Please design the rim that people hold on a window cleaning robot. It frames a face panel and caps the hollow neck below. Axes: x along and y across from the robot's centre, z from the glass.

- Panel: 2.4 mm thick, round ends of 35.3 mm radius about x = -63 and 52, front at z = 82. Keep 45 mm of width open behind it for electronics.
- Neck: wall between radii 37.2 and 39.2 mm about x = ±62.5. Between about x = -47 and 47 each long side of it is a separate snap-in insert, 0.15 mm slimmer on the outside. Its top is level at z = 80.7 inside an oval of radius 37.1 about x = -63 and 52, and falls 35° outside that.
- Four lugs at x = ±56, y = ±30.6, from z = 68.3 to 71.4, with 3.2 mm holes reached from below.

Someone may pull the robot off with the suction still on, 60 N, or lean on the rim with 40 N. We need 50,000 a year.

The neck's sloping top sets the form: a moulded ABS ring, 204 x 79 mm, whose 35° bevel lies parallel to that seat. The bevel is about 13 mm wide at one end and 2 mm elsewhere, because panel and neck aren't concentric. A lip enters the neck with 0.15 mm of play and centres the frame. The rim's lower outer edge stands at least 0.3 mm proud of the neck, just where fingers pull. Left plain it would be a sharp 55° corner, so it is rounded to 0.3 mm.

The panel lies flush on a ledge 1.8 mm thick that reaches in to a 32 mm radius, so about 3 mm of it is left for glue. Each of the four bosses stands on an ear of that ledge. Thread-forming 2.9 x 9.5 screws come up through the lugs, enter the bosses by 6.4 mm, about 4 mm of it at full thread, and end 0.6 mm short of the hole's floor. The 60 N pull is 15 N a screw.

Between screws a long side spans 112 mm, and the bare section is too slender to take 40 N there. It has to lie on the neck all along, with the panel glued in. Against the pull the neck gives no support: 30 N at the middle of each long side would put 50 to 100 MPa into the bare section, and ABS yields at about 40. Glued to the panel it comes to about 30, so the glue has to hold. Press and pull on a first article to prove it.

The part in CadQuery (millimetres):

```python
"""Grip frame."""

import math
import cadquery as cq

FACE_Z = 82
TOP_WALL = 2
RIB_DRAFT = 0.6
PLAY = 0.15
GRIP_X, GRIP_R = 62.5, 39.5  # centres and radius of the grip's round ends
NECK_R = 39.2  # outside of the neck's wall, where it meets the frame
FACE_X0, FACE_X1, FACE_R = -63, 52, 37.1
BEVEL, GRIP_EDGE = 35, 1.3
EDGE_R = 0.3  # on the rim's lower outer edge, where fingers pull
PANEL_R = 35.3
PANEL_T = 2.4
LEDGE_R = 32
LEDGE_T = 1.8
FRAME_T = 3.2
PANEL_Z = FACE_Z - PANEL_T
GRIP_SCREWS, GRIP_LUG_Z = [(x, y) for x in (-56, 56) for y in (-30.6, 30.6)], (68.3, 71.4)
GRIP_PILOT_Z = PANEL_Z - 1.2
PILOT = 2.3
BOSS = 6.2


def slope(degrees):
    return math.tan(math.radians(degrees))


def pin(at, d, z0, z1):
    """A boss or core pin, d across at z0, that narrows toward z1."""
    length = abs(z1 - z0)
    return cq.Solid.makeCone(d / 2, d / 2 - length * slope(RIB_DRAFT), length,
                             cq.Vector(*at, z0), cq.Vector(0, 0, math.copysign(1, z1 - z0)))


def pilot(at, d, z0, z1):
    """A cored hole from z0 to z1, d across at half its depth."""
    return pin(at, d + abs(z1 - z0) * slope(RIB_DRAFT), z0, z1)


def oval(x0, x1, *levels):
    """A solid with round ends about x0 and x1, through levels of (radius, z)."""
    def ring(r, z):
        return (
            cq.Workplane("XY", origin=(0, 0, z))
            .moveTo(x0, -r)
            .lineTo(x1, -r)
            .threePointArc((x1 + r, 0), (x1, r))
            .lineTo(x0, r)
            .threePointArc((x0 - r, 0), (x0, -r))
            .close()
            .val()
        )
    return cq.Workplane(obj=cq.Solid.makeLoft([ring(*level) for level in levels], True))


def bevel(drop):
    """The grip's bevelled face, lowered by drop."""
    return oval(FACE_X0, FACE_X1, (FACE_R + 16, FACE_Z - drop - 16 * slope(BEVEL)), (FACE_R, FACE_Z - drop))


def under_rim(edge):
    """Whether this edge runs round the outside of the frame, at the height of its seat."""
    x, y, z = edge.positionAt(0.5).toTuple()
    seat = FACE_Z - GRIP_EDGE - (math.hypot(max(FACE_X0 - x, 0, x - FACE_X1), y) - FACE_R) * slope(BEVEL)
    return math.hypot(max(abs(x) - GRIP_X, 0), y) > GRIP_R - 0.01 and abs(z - seat) < 0.1


lip = NECK_R - TOP_WALL - PLAY
frame = bevel(0).intersect(oval(-GRIP_X, GRIP_X, (GRIP_R, FACE_Z - 11), (GRIP_R, FACE_Z + 1)))
frame = frame.cut(bevel(GRIP_EDGE).cut(oval(-GRIP_X, GRIP_X, (lip, FACE_Z - 14), (lip, FACE_Z))))  # seat on the neck, round a lip that enters it
frame = frame.edges().filter(under_rim).fillet(EDGE_R)
frame = frame.cut(bevel(FRAME_T))
frame = frame.union(oval(-GRIP_X, FACE_X1, (lip - 0.6, PANEL_Z - LEDGE_T), (lip - 0.1, FACE_Z - FRAME_T), (lip - 0.1, PANEL_Z)))  # ledge for the panel
frame = frame.cut(oval(FACE_X0, FACE_X1, (PANEL_R + 0.1, PANEL_Z), (PANEL_R + PLAY, FACE_Z + 1)))
frame = frame.cut(oval(FACE_X0, FACE_X1, (LEDGE_R, PANEL_Z - LEDGE_T), (LEDGE_R, FACE_Z)))

# each boss on an ear of the ledge
ears = (
    cq.Workplane("XY", origin=(0, 0, PANEL_Z - LEDGE_T))
    .pushPoints(GRIP_SCREWS)
    .circle((BOSS + 2.6) / 2)
    .extrude(LEDGE_T)
)
frame = frame.union(ears)
for at in GRIP_SCREWS:
    frame = frame.union(cq.Workplane(obj=pin(at, BOSS, PANEL_Z - LEDGE_T, GRIP_LUG_Z[1])))
for at in GRIP_SCREWS:
    frame = frame.cut(cq.Workplane(obj=pilot(at, PILOT, GRIP_LUG_Z[1], GRIP_PILOT_Z)))

result = frame
```
